Depths count from the sealing face.

- Job: bolts a window cell to a DN16 CF vacuum port; 1,500 a year.
- Port: a like face with a 21.4 mm recess and a knife edge on 18.3 mm, 0.65 mm deep, 20° flank. The copper gasket is 21.25 × 16 × 2 mm.
- Six M4 screws on a 27 mm circle, 7 mm heads on the air face. Sealing takes 11.5 kN; the screws can give 18.75 kN.
- Cell, of 304 steel, entering from the air side: end 16.56 mm across and 0.28 mm thick at 1.2 mm; shoulder at 2.0 mm, pressed towards the vacuum with 22 N; neck 17 mm; from 3.95 mm, a cup 19.6 mm across.
- The cell's end needs a gas-tight joint, made from the vacuum side. Beyond the shoulder it needs 0.2 mm clearance.
- At most 34 mm across, 7.5 mm thick.
- −100 to 200 °C, ultra-high vacuum.

304 matches the cell, so the two can be welded without filler, and it stands the bake bare. The part is turned from bar and the 4.4 mm holes are milled. Recess, knife and weld lip are cut last, in one chucking, so they run true to each other.

The 16.6 mm bore takes the cell's end with 0.04 mm of play. Round it stands a 0.3 mm lip, about as thick as the cell's, so both melt alike. A groove 0.35 mm wide and 0.25 mm deep keeps weld heat from the knife.

On the air side, a 20 mm pocket clears the cup by 0.2 mm and ends where the screw heads begin. Its roof at 3.75 mm leaves 3.1 mm of steel under the knife tip. The ledge's smallest shear section is 2.94 × π × 19.2 = 177 mm²: 65 MPa at the sealing load and 106 MPa if the knife took everything, against a shear yield, for annealed bar, of about 110 MPa cold and 73 MPa at 200 °C. So in the bake the sealing load passes by only 13%, and the screws' full load on the knife would make the ledge yield. Tighten until the flange faces meet before baking; the faces then take what the gasket doesn't need. A 0.4 mm radius eases the ledge's root.

The part in FreeCAD (millimetres):

```python
"""Flange. Origin: the middle of the sealing face, which looks up."""

import math

import FreeCAD as App
import Part
from FreeCAD import Vector

FLANGE_D = 33.8
FLANGE_T = 7.4
RIM_CHAMFER = 0.3
BOLT_CIRCLE = 27
BOLTS = 6
BOLT_HOLE = 4.4  # for M4 or 8-32
EDGE_BREAK = 0.15
RECESS_D = 21.4  # centres the CF16 copper gasket
KNIFE_D = 18.3
KNIFE_DEPTH = 0.65
FLANK_ANGLE = 20
ROOT_R = 0.1  # where the flank meets the recess wall, below the gasket's corner at full bite
FLOOR_DEPTH = 1.2
FLANK_SLOPE = math.tan(math.radians(FLANK_ANGLE))
FLANK_DEPTH = KNIFE_DEPTH + (RECESS_D - KNIFE_D) / 2 * FLANK_SLOPE
VIEW_D = 16
LIP_W = 0.3
LIP_L = 0.8  # down to the shoulder that stops the sleeve and bears the air's load
BEAD_R = 0.2  # the lips are turned square and the weld rounds them; without its ripples
RELIEF_W = 0.35  # a groove round the bead keeps the weld's heat from the knife edge
RELIEF_DEPTH = 0.25
LAND_D = VIEW_D + 2 * LIP_W
BEAD_D = LAND_D + 2 * LIP_W
WINDOW_D = 19
WINDOW_DEPTH = 4.3
BRAZE_GAP = 0.15
SLEEVE_WALL = 0.15
NECK_D = 17
WEB_GAP = 0.2  # the web stays off the glass, and the cup pumps out through this gap
WEB_DEPTH = WINDOW_DEPTH - WEB_GAP - FLOOR_DEPTH
NECK_L = WEB_DEPTH - SLEEVE_WALL
CUP_BORE = WINDOW_D + 2 * BRAZE_GAP
CUP_D = CUP_BORE + 2 * SLEEVE_WALL
SLEEVE_ROOM = 0.2
POCKET_R = 0.4  # at the root of the ledge that bears the gasket's load
SHOULDER_D = NECK_D + 2 * SLEEVE_ROOM
SHOULDER_DEPTH = FLOOR_DEPTH + LIP_L
POCKET_D = CUP_D + 2 * SLEEVE_ROOM
POCKET_DEPTH = FLOOR_DEPTH + NECK_L - SLEEVE_ROOM


def circles(shape, radius, z):
    """The shape's circular edges of this radius at this height."""
    return [e for e in shape.Edges if isinstance(e.Curve, Part.Circle)
            and abs(e.Curve.Radius - radius) < 1e-5 and abs(e.Curve.Center.z - z) < 1e-5]


# half section, as (radius, z)
section = [
    (FLANGE_D / 2, -FLANGE_T + RIM_CHAMFER),
    (FLANGE_D / 2, -RIM_CHAMFER),
    (FLANGE_D / 2 - RIM_CHAMFER, 0),
    # gasket recess with the knife edge
    (RECESS_D / 2, 0),
    (RECESS_D / 2, -FLANK_DEPTH),
    (KNIFE_D / 2, -KNIFE_DEPTH),
    (KNIFE_D / 2, -FLOOR_DEPTH),
    # weld relief
    (BEAD_D / 2 + RELIEF_W, -FLOOR_DEPTH),
    (BEAD_D / 2 + RELIEF_W, -FLOOR_DEPTH - RELIEF_DEPTH),
    (BEAD_D / 2, -FLOOR_DEPTH - RELIEF_DEPTH),
    (BEAD_D / 2, -FLOOR_DEPTH),
    (LAND_D / 2, -FLOOR_DEPTH),
    (LAND_D / 2, -SHOULDER_DEPTH),
    # pocket on the air side
    (SHOULDER_D / 2, -SHOULDER_DEPTH),
    (SHOULDER_D / 2, -POCKET_DEPTH),
    (POCKET_D / 2, -POCKET_DEPTH),
    (POCKET_D / 2, -FLANGE_T + EDGE_BREAK),
    (POCKET_D / 2 + EDGE_BREAK, -FLANGE_T),
    (FLANGE_D / 2 - RIM_CHAMFER, -FLANGE_T),
]
points = [Vector(r, 0, z) for r, z in section]
profile = Part.Face(Part.makePolygon(points + points[:1]))
flange = profile.revolve(Vector(0, 0, 0), Vector(0, 0, 1), 360)

flange = flange.makeFillet(ROOT_R, circles(flange, RECESS_D / 2, -FLANK_DEPTH))
flange = flange.makeFillet(BEAD_R, circles(flange, BEAD_D / 2, -FLOOR_DEPTH))
flange = flange.makeFillet(POCKET_R, circles(flange, POCKET_D / 2, -POCKET_DEPTH))

holes = []
for i in range(BOLTS):
    angle = 2 * math.pi * i / BOLTS
    base = Vector(BOLT_CIRCLE / 2 * math.cos(angle), BOLT_CIRCLE / 2 * math.sin(angle), -FLANGE_T - 1)
    holes.append(Part.makeCylinder(BOLT_HOLE / 2, FLANGE_T + 2, base))
flange = flange.cut(holes)
flange = flange.makeChamfer(EDGE_BREAK, circles(flange, BOLT_HOLE / 2, 0) + circles(flange, BOLT_HOLE / 2, -FLANGE_T))

result = flange
Part.show(result)
```
